In a wire saw, a swinging arm with a pulley keeps the wire taut. A motor in torque mode turns it directly, so no gear friction reaches the wire.

- Datum: the motor shaft's axis and the face of the plate that it passes. The shaft is 22 mm thick with a 6 mm key, and ends 39 mm above the plate.
- The pulley's axis is 130 mm from the shaft, parallel to it. The wire runs 85 mm above the plate. The pulley's axle has an M8 stud of 12 mm and holds the pulley's middle 15 mm above its seat.
- Two strands pull 40 N each, square to the arm. The motor's peak is 43 N m.
- The arm hangs down and swings 25° each way. There it must meet 32 mm rubber sleeves, centred 69 mm to each side and 78 mm below the shaft, 15 to 35 mm above the plate.
- It reverses with the wire, so it should be light.
- 80 a year.

The arm is milled from 6061-T6, light enough to follow each reversal, and anodised. Eye, web and bores are cut in one set-up, which keeps the pulley's axis parallel to the shaft.

The web is 14 mm thick and lies 18 to 32 mm above the plate, level with the sleeves. It tapers from a 44 mm hub to a 22 mm eye, and its straight flanks touch the sleeves at 25°. A slot of 70 x 14 mm lightens it.

From the eye a 22 mm boss rises to 70 mm, so that the pulley runs at 85 mm. The 80 N act 53 mm above its root: 80 x 53 / 1,045 mm³ = 4 MPa in the boss.

The hub holds the shaft over 30 mm and starts 2 mm off the plate, so it does not rub. At 43 N m the key presses with 43,000 / 11 / (2.4 x 30) = 54 MPa, well below the alloy's yield. An M6 set screw opposite the keyway keeps the arm from sliding along the shaft.

CAD program (OpenSCAD, mm):

```openscad
// Tension arm. Keyed straight on its motor's shaft, so that no gear's friction or backlash reaches the wire. z = 0 is the winder plate's face.

$fn = 96;
eps = 0.01;

POST_H = 70;
ARM_L = 130;
TENSION_SERVO_SHAFT = 22;
TENSION_SERVO_KEY = 6;

ARM_HUB = 44;
ARM_EYE = 22;
ARM_LOW = 2;
ARM_WEB = [18, 32];
ARM_KEYWAY = [TENSION_SERVO_KEY, TENSION_SERVO_SHAFT / 2 + 2.8];  // keyway to DIN 6885
ARM_SLOT = [70, 14];
ARM_SET_SCREW = 6;
ARM_SET_SCREW_DEPTH = 13;
ARM_SET_SCREW_Z = 12;
AXLE_STUD = 12;
AXLE_THREAD = 8;
AXLE_PITCH = 1.25;
AXLE_CORE = 6.8;

module web() {
    difference() {
        hull() {
            circle(d = ARM_HUB);
            translate([ARM_L, 0]) circle(d = ARM_EYE);
        }
        hull()
            for (side = [-1, 1])
                translate([ARM_L / 2 + side * (ARM_SLOT[0] - ARM_SLOT[1]) / 2, 0])
                    circle(d = ARM_SLOT[1]);
    }
}

module shaft_bore() {
    height = ARM_WEB[1] - ARM_LOW + 2 * eps;
    translate([0, 0, ARM_LOW - eps]) {
        cylinder(d = TENSION_SERVO_SHAFT, h = height);
        translate([0, -ARM_KEYWAY[0] / 2, 0])
            cube([ARM_KEYWAY[1], ARM_KEYWAY[0], height]);
    }
}

// Threads stand at their major diameter.
module set_screw() {
    translate([-ARM_HUB / 2 - eps, 0, ARM_SET_SCREW_Z])
        rotate([0, 90, 0])
            cylinder(d = ARM_SET_SCREW, h = ARM_SET_SCREW_DEPTH + eps);
}

module axle_seat() {
    depth = AXLE_STUD + 3;
    core_depth = depth + 3 * AXLE_PITCH;
    translate([ARM_L, 0, POST_H - depth])
        cylinder(d = AXLE_THREAD, h = depth + eps);
    translate([ARM_L, 0, POST_H - core_depth])
        cylinder(d = AXLE_CORE, h = core_depth + eps);
}

module arm() {
    difference() {
        union() {
            translate([0, 0, ARM_WEB[0]])
                linear_extrude(ARM_WEB[1] - ARM_WEB[0])
                    web();
            translate([0, 0, ARM_LOW])
                cylinder(d = ARM_HUB, h = ARM_WEB[0] - ARM_LOW);
            translate([ARM_L, 0, ARM_WEB[1]])
                cylinder(d = ARM_EYE, h = POST_H - ARM_WEB[1]);
        }
        shaft_bore();
        set_screw();
        axle_seat();
    }
}

arm();
```
